Insulating carrier that moves all contacts of a three-pole, 660 V switch. Datum: contact plane (z), middle of the switch; mm, closed.
- Track: 28.5 wide, z -14.75 to 16.75, x -62.8 to 78.9 between buffers. Stroke 21.1 toward +x.
- Contacts at x -52.5, -2.5, 47.5, one set a pole. Each set has two blades side by side above and two below a pair of fixed tongues 3.5 thick. The tongues stand outside the slider, from y ±16.5 outward, and the blades bridge them.
- Blades: 52 x 6 x 4, lying along y, with a notch 1 deep and 6 long in the outer edge.
- A leaf spring, 11 wide, presses each pair with 92 N. It needs 3.75 behind the blades at y ±14.
- Drive: a shoe 12 square with 2 mm corners, 5.8 high, enters from above at x -35.6. It wanders from y -2.9 to -5. At most 1,400 N, if a contact welds.
- A window at (50, 0) shows 16 x 12 of the top.
- Arcs nearby. 30,000 a year.

It must insulate beside arcs and stay straight when hot, so it is compression moulded in BMC, 120 x 28 x 31.25 mm. Two side cores meet in the middle of the blade pockets.

- Each pole has two pockets with a web between them. The web is 2.7 mm at the faces and about 2.9 mm in the middle. It keeps open blades apart, yet is thinner than the 3.5 mm tongues, so closed blades press on copper and not on the web.
- Small keys fit the blades' notches, so the blades can float on their springs but can't slide out.
- The cross slot is 12.3 mm wide, 16 mm long and 6 mm deep. The shoe needs 14.2 mm of that length. At 1,400 N its 8 mm flat bears with 1,400 / (8 × 5.8) = 30 MPa.
- Two hollows from below thin the thick parts between poles.
- A bar and a ring are sunk 0.5 mm into the top, 21.1 mm apart, so one of them stands under the window at each end.

CAD program (CadQuery, mm):

```python
"""Slider. z counts from the plane of the terminals."""

from math import radians, sin
import cadquery as cq

DRAFT, FINE_DRAFT = 1, 0.5
PLAY = 0.25
RUN = 0.15
SIDES = (-1, 1)
SEAM = 23
PITCH = 50
POLES = [3 + i * PITCH for i in (-1, 0, 1)]
WINDOW_AT = (50, 0)
TRACK = 6.5
DECK = 38
CONTACT_X = -5.5  # the contacts lie beside their poles, which leaves room for a buffer at the end of the stroke
CONTACTS = [x + CONTACT_X for x in POLES]
BAR_T = 3.5
BAR_Z = SEAM - BAR_T / 2
BLADE_W = 6
NOTCH_W = 1
NOTCH_L = 6
SLIDER_W, SLIDER_ENDS, POCKET_H, BLADE_GAP = 28, (CONTACTS[0] - 10, CONTACTS[2] + 10), 9.5, 2.9
AXIS = (-25, 22)
CAM_PLAY = 70
CAM_SWING = 58  # to each side of dead centre; the cam takes the crank along only 12 degrees past that
CRANK_SWING = CAM_SWING - CAM_PLAY / 2
CRANK_R = 27
STROKE = 2 * CRANK_R * sin(radians(CRANK_SWING))
SHOE = 12
SHOE_SLOT = (16, 6)


def pad(size, z0, z1, at=((0, 0),), r=1.5, taper=DRAFT):
    """Oblong pads or pockets: full size at z0, drafted toward z1."""
    plan = cq.Sketch().push(at).rect(*size).reset().vertices().fillet(r)
    return cq.Workplane("XY", origin=(0, 0, z0)).placeSketch(plan).extrude(z1 - z0, taper=taper)


start, end = SLIDER_ENDS
top, low = DECK - PLAY - BAR_Z, TRACK - BAR_Z
pin_x = AXIS[0] - STROKE / 2

middle = [((start + end) / 2, 0)]
slider = pad((end - start, SLIDER_W), SEAM - BAR_Z, top, middle).union(
    pad((end - start, SLIDER_W), SEAM - BAR_Z, low, middle)
)

web = BLADE_GAP / 2 - 0.1
for j in SIDES:  # two pockets a pole; the web between keeps the open blades apart
    slider = slider.cut(
        cq.Workplane("XZ", origin=(0, -j * SLIDER_W / 2, 0))
        .pushPoints([(x, i * (POCKET_H + web) / 2) for x in CONTACTS for i in SIDES])
        .rect(2 * BLADE_W + 0.6, POCKET_H - web)
        .extrude(-j * SLIDER_W / 2, taper=FINE_DRAFT)
    )

slider = slider.union(
    cq.Workplane("XY")
    .pushPoints([(x + i * (BLADE_W + 0.2), 0) for x in CONTACTS for i in SIDES])
    .box(2 * NOTCH_W, NOTCH_L - 0.4, 9)  # keys for the blades' notches
)

slider = slider.cut(pad((29, SLIDER_W - 8), low, top - 9, [(x + PITCH / 2, 0) for x in CONTACTS[:2]]))
slider = slider.cut(
    pad(
        (SHOE + 2 * RUN, SHOE_SLOT[0]),
        top,
        top - SHOE_SLOT[1],
        [(pin_x, AXIS[1] - CRANK_R + 1.6)],
        r=1,
        taper=FINE_DRAFT,
    )
)

# position flags: a bar for on, a ring for off
flags = cq.Workplane("XY", origin=(0, 0, top))
slider = slider.cut(flags.center(*WINDOW_AT).rect(1.8, 11).extrude(-0.5))
slider = slider.cut(
    cq.Workplane("XY", origin=(WINDOW_AT[0] - STROKE, 0, top)).circle(5.5).circle(3.7).extrude(-0.5)
)

result = slider
```
